Between two bellows, the flank of a moving carriage lies open to dust, and this part closes it. Seen from the side, with x from the carriage's middle and z from the table, the opening runs from x -55 to 55, and the carriage plate's edge, at z 60 to 70, has M3 threads at x ±37.5, -17 and -8, all at z 65. The two at -17 and -8 also hold a bracket on the outside that tows a light drag chain. A grease nipple in the saddle, at x 23, z 55.5, must take a grease gun and a socket for its 7 mm hexagon with the part in place. The chain runs 6 mm outside the flank, and nothing may touch the table. 200 are made a year.

Only dust and the small pull of the chain act here, so sheet is enough: 2 mm aluminium, laser-cut flat, with no bend. Screw heads and sheet together stay inside the 6 mm to the chain.

It is 110 mm long, as the opening asks, and reaches from z 2 to z 70. The lower edge clears the table by 2 mm, and the upper edge is level with the carriage plate. The corners are rounded by 1 mm for the hand.

All four screws share one row at z 65, because that edge is the only place with threads. The sheet hangs from there. The two holes at x -17 and -8 let the tow bracket's screws clamp bracket and sheet together. A 12 mm opening around the nipple leaves room for the socket's wall.

The part in CadQuery (millimetres):

```python
"""Driven side plate."""

import cadquery as cq

CLEARANCE = {3: 3.4, 4: 4.5, 5: 5.5, 6: 6.6}


def both(v):
    return (-v, v)


SKIRT_Z = 2  # lower edge of bellows and side plates
SEAT_Z = 15
BLOCK_H = 28
CARRIAGE_L, CARRIAGE_T = 110, 10
SADDLE_T = 17
SADDLE_Z = SEAT_Z + BLOCK_H
CARRIAGE_Z = SADDLE_Z + SADDLE_T
SIDE_T = 2
OUTER_SIDE_SCREW_X = both(37.5)
BRIDGE_Z = CARRIAGE_Z + CARRIAGE_T
FRAME_TOP_Z = CARRIAGE_Z + CARRIAGE_T / 2
NUT_FLANGE_T = 10
NUT_X = 18
GREASE_X = NUT_X + NUT_FLANGE_T / 2
GREASE_Z = 12.5
GREASE_OPENING = (GREASE_X, SADDLE_Z + GREASE_Z, 12)  # in the side plate, with room for a socket: x, z, diameter
TOW_SCREW_X = (-17, -8)
CORNER_R = 1


def side_plate(screw_x, *openings):
    plate = (
        cq.Workplane("XZ")
        .moveTo(0, (SKIRT_Z + BRIDGE_Z) / 2)
        .rect(CARRIAGE_L, BRIDGE_Z - SKIRT_Z)
        .extrude(-SIDE_T)
        .edges("|Y")
        .fillet(CORNER_R)
        .pushPoints([(x, FRAME_TOP_Z) for x in screw_x])
        .hole(CLEARANCE[3])
    )
    for x, z, d in openings:
        plate = plate.pushPoints([(x, z)]).hole(d)
    return plate


result = side_plate(OUTER_SIDE_SCREW_X + TOW_SCREW_X, GREASE_OPENING)
```
